Furniture should meet something soft when a 2.2 kg floor robot runs into it at 0.27 m/s, and this piece is what it meets along the front half of the round body. About the body's centre, it sits on an upright face of 158.7 mm radius, between a ledge 31 mm above the floor that reaches out to 160.6 mm and the lower edge of the wall, 37 mm up and 160.9 mm in radius; this carrier ends 8 mm ahead of the centre line on both sides. Carrier and piece move back 3 mm in a bump, and fixed trim begins 4.3 mm ahead of the centre line; the piece also carries the accent colour, which changes between customers, and 100,000 are needed each year.

To touch first, the strip must stand out from both neighbours. Its crown reaches a radius of 162.5 mm: 1.6 mm beyond the wall above and 1.9 mm beyond the ledge below. The face is slightly crowned and its edges are rounded by 1 mm, so it slides along a table leg without an edge to catch.

NBR rubber is compression moulded to the half-ring's own curve, so the strip lies on its seat without being bent and doesn't pull at the glue. A new accent colour needs another compound, not another mould.

The section is 6 mm high and fills the groove between ledge and wall. The strip spans just over 174°. Its ends lie flush with the carrier's, 8 mm ahead of the centre line, and after 3 mm of travel they clear the fixed trim at 4.3 mm by 0.7 mm. Moulding alone can't hold that: moulded rubber varies by some 0.5% in length, which on this strip's 483 mm is 1.2 mm at each end, so a long one moulded to size would butt against the trim 0.5 mm before the carrier has moved its 3 mm. The strip is therefore moulded 2.5 mm over at each end and, once glued, cut flush with the carrier's ends; even a short one leaves 1.3 mm to cut off. The model below shows the strip as cut.

CAD program (build123d, mm):

```python
"""Bumper strip."""

import math
from build123d import *

RADIUS = 160
BUMPER_END = 8
SPARE = 2.5  # moulded over at each end, and cut off once the strip is glued
BUMPER_PROUD = 1
STRIP_Z0, STRIP_Z1, STRIP_PROUD = 31, 37, 1.5


def headings(corners):
    """For each corner: its point, its radius, the way in, the way out and the turn between them."""
    points = [Vector(c[0], c[1]) for c in corners]
    for k, point in enumerate(points):
        come, go = (point - points[k - 1]).normalized(), (points[(k + 1) % len(points)] - point).normalized()
        yield point, corners[k][2] if len(corners[k]) > 2 else 0, come, go, math.atan2(come.cross(go).Z, come.dot(go))


def grown(corners, grow):
    """Corners (x, y) or (x, y, radius), offset outward."""
    hand, out = math.copysign(1, sum(turn for *_, turn in headings(corners))), []
    for point, r, come, go, turn in headings(corners):
        point += Vector(come.Y + go.Y, -come.X - go.X) * (hand * grow / (1 + come.dot(go)))
        out.append((point.X, point.Y, r and max(r + grow * math.copysign(1, turn * hand), 0.3)))
    return out


def outline(corners, z=0, grow=0):
    """A sketch at height z through rounded corners."""
    bends = []
    for point, r, come, go, turn in headings(grown(corners, grow)):
        point += Vector(0, 0, z)
        reach = r * math.tan(abs(turn) / 2)
        bends.append((point - come * reach, point + (go - come).normalized() * (r / math.cos(turn / 2) - r), point + go * reach))
    edges = []
    for (start, middle, end), following in zip(bends, bends[1:] + bends[:1]):
        if (end - start).length > 1e-6:
            edges.append(Edge.make_three_point_arc(start, middle, end))
        if (following[0] - end).length > 1e-6:
            edges.append(Edge.make_line(end, following[0]))
    return Face(Wire(edges))


def turned(corners, start=0, arc=360, mode=Mode.ADD):
    """A section of (radius, z) corners revolved about z."""
    return add(revolve(Rot(Z=start) * (Plane.XZ * outline(corners)), Axis.Z, arc, mode=Mode.PRIVATE), mode=mode)


TONGUE_R = RADIUS - 1.3  # the face that the strip is glued to


def strip_section(r):
    """A rubbing strip that stands proud of a wall of radius r."""
    return [(TONGUE_R, STRIP_Z0), (r + STRIP_PROUD - 0.4, STRIP_Z0, 1), (r + STRIP_PROUD + 0.1, (STRIP_Z0 + STRIP_Z1) / 2, 8), (r + STRIP_PROUD - 0.4, STRIP_Z1, 1), (TONGUE_R, STRIP_Z1)]


end = math.degrees(math.asin((BUMPER_END - SPARE) / RADIUS))
with BuildPart() as strip:
    turned(strip_section(RADIUS + BUMPER_PROUD), end, 180 - 2 * end)  # as moulded
    with Locations((0, BUMPER_END, 0)):  # cut flush with the carrier's ends
        Box(400, 200, 100, align=(Align.CENTER, Align.MAX, Align.CENTER), mode=Mode.SUBTRACT)

result = strip.part
```
